This shaft carries and turns one driven wheel of a 30 t cart. Places are in mm from the wheel's middle; outboard is positive.

- Wheel hub: bore 100, from −70 to 70, key 28 x 16 x 125, pressed on from inboard.
- Roller bearings 90 x 160 x 40: −193 to −153, locating, under an M90 x 2 nut; and 154 to 194, whose outer ring floats.
- A loose sleeve, bore 90.1, fills −153 to −70.
- Lip seals: on 110 diameter at 138 to 150, on 80 diameter at −227 to −217.
- Gearbox: hollow shaft, bore 70, from −240 to −500, key 20 x 12 x 180, drawn on by an M20 bolt.

Loads: 116 kN across the shaft at the wheel, always upward while the shaft turns; up to 12 kN at −370; torque 2.7 kN m, 4.0 at peak. 60 a year.

The load turns round the shaft at every revolution, so fatigue at the steps governs. I use quenched and tempered 42CrMo4 bar, turned, with ground seats.

A 110 mm collar outboard of the hub does three jobs: stop for the hub, seal track and shoulder for the floating bearing, which a circlip holds. From there everything steps down inboard, so hub, sleeve, bearing and nut go on from one end and the nut clamps them against the collar.

The critical step is from 90 to 100 mm beside the hub. The wheel gives 58 kN x 105 = 6.1 kN m there, and the gearbox at most 1.6 more: about 108 MPa. I put a 2 mm fillet on it and set it 2 mm inside the hub's end, so that the sleeve never touches the fillet.

The collar's corners at 70 and 154 are rounded too. The one at 70 carries 58 kN x 104 = 6.0 kN m and up to 0.7 from the gearbox, about 68 MPa, which a sharp corner would roughly triple; nor could a seat be ground right into such a corner. So the shaft has a radius of 0.8 mm at 70, which the hub's 1 mm chamfer clears, and of 1.5 mm at 154, which the bearing's 2 mm chamfer clears.

The corners at −240 and −213 are rounded for the same reasons. The gearbox's 12 kN gives 1.6 and 1.9 kN m there, about 46 and 37 MPa of rotating bending on top of the torque. They have radii of 0.8 and 2 mm. Nothing sits in the corner at −213; at −240 the gearbox's bore must have a chamfer of at least 1 mm, which is still to be checked on its maker's drawing.

The gearbox end is 69.97 mm for a sliding fit and 196 long, enough for its key. At peak torque it sees about 63 MPa in shear, with the keyway taken off.

The model, in CadQuery:

```python
"""Drive shaft."""

import cadquery as cq

DRIVE_HUB_L = 140
HUB_BORE = 100
HUB_KEY = (28, 16, 125, 10, 6.4)  # DIN 6885: width, height, length, depth in the shaft, depth in the hub
GEAR_KEY = (20, 12, 180, 7.5, 4.9)
BEARING_D = 90
BEARING_W = 40
BEARING_S = 153
FLOAT = 1
SEAL_D = 110
COVER_SEAL = (80, 100, 10)
SHAFT_ENDS, SHAFT_SHOULDER, SHAFT_THREAD = (-436, 202), -240, (-213, -195)
SHAFT_FILLET = 2  # at the step up to the hub's seat; the hub overhangs it and keeps the sleeve off it
CIRCLIP = (86.5, 3, 3.15)  # DIN 471 90 x 3: groove diameter, thickness, groove width
PRESS, SEAT, SLIP = 0.06, 0.02, 0.03  # on the diameter: in a hub, under a bearing, sliding
HOLLOW_D = 70
PITCH = {3: 0.5, 4: 0.7, 5: 0.8, 6: 1, 8: 1.25, 10: 1.5, 12: 1.75, 16: 2, 20: 2.5, 24: 3}


def contour(start, *steps, edge=1):
    """A turned contour (radius, z) through steps of (diameter, end), with its outstanding edges chamfered."""
    points = []
    for k, (d, end) in enumerate(steps):
        before, after = (min(edge, (d - steps[n][0]) / 4) if 0 <= n < len(steps) else edge for n in (k - 1, k + 1))
        points += [(d / 2 - before, start), (d / 2, start + before)] if before > 0 else [(d / 2, start)]
        points += [(d / 2, end - after), (d / 2 - after, end)] if after > 0 else [(d / 2, end)]
        start = end
    return points


def rod(d, start, end):
    """A round bar along z."""
    return cq.Workplane("XY", origin=(0, 0, start)).circle(d / 2).extrude(end - start)


def keyseat(key, d, middle):
    """A closed keyway on the +y side of a shaft along z."""
    plane = cq.Plane(origin=(0, d / 2 - key[3], middle), xDir=(0, 0, 1), normal=(0, 1, 0))
    return cq.Workplane(plane).slot2D(key[2], key[0]).extrude(key[1])


CIRCLIP_S = BEARING_S + FLOAT + BEARING_W
GEAR_KEY_S = (SHAFT_ENDS[0] + SHAFT_SHOULDER) / 2
SHAFT_RELIEF = (BEARING_D - 3, SHAFT_THREAD[1], SHAFT_THREAD[1] + 5)
SLEEVE_SEAT = (BEARING_D + SEAT, SHAFT_FILLET - DRIVE_HUB_L / 2)
SHAFT_STEPS = ((HOLLOW_D - SLIP, SHAFT_SHOULDER), (COVER_SEAL[0], SHAFT_THREAD[0]), (BEARING_D, SHAFT_RELIEF[2] - 1), SLEEVE_SEAT,
               (HUB_BORE + PRESS, DRIVE_HUB_L / 2), (SEAL_D, BEARING_S + FLOAT), (BEARING_D + SEAT, SHAFT_ENDS[1]))
SHAFT_CORNERS = ((*SHAFT_STEPS[0], 0.8), (*SHAFT_STEPS[1], 2), (*SLEEVE_SEAT, SHAFT_FILLET), (*SHAFT_STEPS[4], 0.8),
                 (BEARING_D + SEAT, BEARING_S + FLOAT, 1.5))  # diameter, place and radius of each inner corner
SHAFT_TAP = (20, 40, 50)  # thread, its depth, depth drilled


def groove(d, start, end):
    return cq.Workplane("XY", origin=(0, 0, start)).circle(d).circle(d / 2).extrude(end - start)


shaft = (
    cq.Workplane("XZ")
    .polyline([(0, SHAFT_ENDS[0]), *contour(SHAFT_ENDS[0], *SHAFT_STEPS), (0, SHAFT_ENDS[1])])
    .close()
    .revolve(360, (0, 0, 0), (0, 1, 0))
)
for d, z, radius in SHAFT_CORNERS:
    shaft = (
        shaft.edges("%CIRCLE")
        .filter(lambda e: abs(e.radius() - d / 2) < 1e-3 and abs(e.Center().z - z) < 1e-3)
        .fillet(radius)
    )

result = (
    shaft.cut(groove(*SHAFT_RELIEF))
    .cut(groove(CIRCLIP[0], CIRCLIP_S, CIRCLIP_S + CIRCLIP[2]))
    .cut(keyseat(HUB_KEY, HUB_BORE, 0))
    .cut(keyseat(GEAR_KEY, HOLLOW_D, GEAR_KEY_S))
    .cut(rod(SHAFT_TAP[0], SHAFT_ENDS[0], SHAFT_ENDS[0] + SHAFT_TAP[1]))
    .cut(rod(SHAFT_TAP[0] - PITCH[SHAFT_TAP[0]], SHAFT_ENDS[0], SHAFT_ENDS[0] + SHAFT_TAP[2]))
)
```
